The wrist of the left arm swings on the pitch servo and holds the servo that rolls the hand. Ten are built a year.

Datum: the pitch axis, along y, with y outwards and x towards the hand. The pitch horns face outwards at y ±19, 20 mm across, with four M3 threads on a 14 mm circle. The inner one drives, up to 2.9 N m at stall. The wrist swings 90° either way round that servo's nose, which reaches x 10.2 and is 24.7 mm high. The forearm ends at x -15.5.

The roll axis is the x axis, and the hand bolts to the roll servo's horn at x 61. That servo is 32 mm deep along x, from 26 to 58, and 24.7 mm wide. Towards its tail a ridge 14 mm wide stands 1.5 mm proud of its front, and another of its back. Its case reaches 10.2 mm to one side of its axis and 35 mm to the other. In its back are holes for 2.2 mm tapping screws, 8.3 mm from the axis towards the tail and 10.25 to either side, and also its plugs.

The hand's housing turns from x 66.5 onwards. Its hub reaches back from there to the horn, 24 mm across as far as x 63.5 and 20 mm beyond. A 5 mm trunk and a 2.3 mm lead arrive on the pitch axis, at y 23.5 to 32.5, and two thin leads go on to the hand.

The roll servo is longer than the link is high, so it lies across the link with its tail outwards. It slides in through a window in the outer face, and its tail ends flush at y 35 and closes the window. No cover is needed.

The horn has to pass too, so a slot runs from the window to the round opening in the front. Its mouth stays open beside the tail, 3.2 mm wide, or 1.7 mm at the servo's ridge. The front ends at x 63, 0.5 mm short of the hub's 24 mm part and 3.5 mm short of the turning housing, which leaves a gap round the hub for the hand's leads.

Two tapping screws hold the servo from behind, through a 2 mm wall. They are driven through the open fork before the wrist goes onto the pitch servo.

The fork has a 4.5 mm inner cheek and a 16 mm outer one. A 9 mm slot in the outer cheek takes the leads across on the pitch axis. They continue through the hollow behind the servo, and the hand's two leads leave by a small window in the inner face.

It is printed flat in PA12, 28.5 mm high, with the fork in the layers.

The model, in CadQuery:

```python
"""Left wrist."""

import cadquery as cq

WALL = 2.5
POCKET_PLAY = 0.2
LEAD_IN = 0.5
M2_CLEAR, M2_HEAD = 2.4, 4.4
SERVO_NOSE = 10.2
SERVO_HALF = 12.35
SERVO_FACE = 16
SERVO_RIDGE, RIDGE_HALF, RIDGE_START = 17.5, 7, -12
HORN_D, HORN_FACE, HORN_CIRCLE, HORN_FLOOR, HORN_CLEAR = 20, 19, 14, 2.5, 3.2
CASE_Y, CASE_NEAR = 10.25, -8.3
CASE_SEAT = SERVO_FACE + 2  # where a case screw's head bears: two diameters of it enter the case
PLUG_HALF = 10.7
ARM_IN = -23.5
ARM_OUT = 35
FORK_DEPTH = 16.5
LINK_HALF_HEIGHT = 14.25
FORK_TIP = 11
WRIST_END = 63
CABLE_WAY = (23.5, ARM_OUT - WALL)
CHEEK_OPEN = 6
ROLL_X = 42  # the roll servo's middle, from the wrist axis


def span(half, middle=0):
    return middle - half, middle + half


def block(x, y, z):
    size = (x[1] - x[0], y[1] - y[0], z[1] - z[0])
    return cq.Workplane("XY", origin=(x[0], y[0], z[0])).box(*size, centered=False)


def lead_in(plane, mouth, width, height):
    """The bevel all round a pocket's mouth; the plane looks out of the pocket."""
    return (
        cq.Workplane(plane, origin=mouth)
        .rect(width + 2 * LEAD_IN, height + 2 * LEAD_IN)
        .workplane(offset=-LEAD_IN)
        .rect(width, height)
        .loft(ruled=True)
    )


def horn_holes(plane, y, reach):
    """Four counterbored holes onto a horn whose face lies at y; the plane looks away from the horn."""
    face = cq.Workplane(plane, origin=(0, y, 0))
    holes = face.polarArray(HORN_CIRCLE / 2, 45, 360, 4).circle(HORN_CLEAR / 2).extrude(HORN_FLOOR)
    heads = (
        face.workplane(offset=HORN_FLOOR)
        .polarArray(HORN_CIRCLE / 2, 45, 360, 4)
        .circle(6 / 2)
        .extrude(reach, combine=False)
    )
    return holes.union(heads)


# Origin on the pitch axis; the roll servo slides in through the outer face and closes it.
half, room, back = LINK_HALF_HEIGHT, span(SERVO_HALF + POCKET_PLAY), ROLL_X - SERVO_FACE

# A link's outer body: a bar with one end rounded, and its edges broken.
part = (
    block((-FORK_TIP, WRIST_END), (ARM_IN, ARM_OUT), span(half))
    .edges("|Y and <X")
    .fillet(half - 0.05)
    .faces("<Y or >Y or >X")
    .edges()
    .fillet(0.8)
)

# Opens the link's end at the origin for a servo, and slots its outer cheek for the leads
part = part.cut(block((-20, FORK_DEPTH), span(HORN_FACE), span(half)))
part = (
    part.edges()
    .filter(lambda e: abs(abs(e.Center().y) - HORN_FACE) < 1e-5 and e.Center().x < FORK_DEPTH - 1)
    .chamfer(LEAD_IN)
)
part = (
    part.cut(horn_holes("XZ", -HORN_FACE, 5))
    .cut(cq.Workplane("XZ", origin=(0, -HORN_FACE, 0)).circle(4 / 2).extrude(5 + HORN_FLOOR))
    .cut(horn_holes("ZX", HORN_FACE, ARM_OUT))
    .cut(block((-20, CHEEK_OPEN), CABLE_WAY, span(half)))
    .cut(block((0, FORK_DEPTH + 3), CABLE_WAY, span(half - 2)))
)

# the roll servo's pocket
pocket_x = (back, ROLL_X + SERVO_FACE + POCKET_PLAY)
part = (
    part.cut(block(pocket_x, (-SERVO_NOSE, ARM_OUT), room))
    .cut(lead_in("ZX", (sum(pocket_x) / 2, ARM_OUT, 0), room[1] - room[0], pocket_x[1] - pocket_x[0]))
    .cut(block((ROLL_X - SERVO_RIDGE - POCKET_PLAY, back), (-RIDGE_START - 1, ARM_OUT), span(RIDGE_HALF + POCKET_PLAY)))
    .cut(block((ROLL_X, ROLL_X + HORN_FACE + POCKET_PLAY), (0, ARM_OUT), span(HORN_D / 2 + POCKET_PLAY)))
    .cut(cq.Workplane("YZ", origin=(ROLL_X, 0, 0)).circle((HORN_D + 1) / 2).extrude(WRIST_END - ROLL_X))
)

# the hand's two leads leave here
part = part.cut(block((49, 61), (ARM_IN, ARM_IN + 2), (4.5, room[1])).edges("|Y").fillet(1))
part = part.cut(cq.Workplane("ZX", origin=(46, ARM_IN, 3)).circle(2.5 / 2).extrude(2))

# cable ways, room for the plugs and the servo's screws
plug_y = (11.5, HORN_FACE)
part = (
    part.cut(block((FORK_DEPTH + 2, WRIST_END - 2), (ARM_IN + 2, -SERVO_NOSE - 2), room))
    .cut(block((FORK_DEPTH + 2, back - 2), (ARM_IN + 2, HORN_FACE), span(6)))
    .cut(block((FORK_DEPTH + 2, back), (HORN_FACE, CABLE_WAY[1]), span(half - 2)))
    .cut(block((FORK_DEPTH, back), plug_y, span(PLUG_HALF + 1)))
    .cut(lead_in("ZY", (FORK_DEPTH, sum(plug_y) / 2, 0), 2 * (PLUG_HALF + 1), plug_y[1] - plug_y[0]))
)
seat = ROLL_X - CASE_SEAT
case_screws = cq.Workplane("YZ", origin=(seat, 0, 0)).pushPoints([(-CASE_NEAR, -CASE_Y), (-CASE_NEAR, CASE_Y)])
part = part.cut(case_screws.circle(M2_CLEAR / 2).extrude(WALL, combine=False))
case_heads = cq.Workplane("YZ", origin=(FORK_DEPTH, 0, 0)).pushPoints([(-CASE_NEAR, -CASE_Y), (-CASE_NEAR, CASE_Y)])
part = part.cut(case_heads.circle(M2_HEAD / 2).extrude(seat - FORK_DEPTH, combine=False))

result = part
```
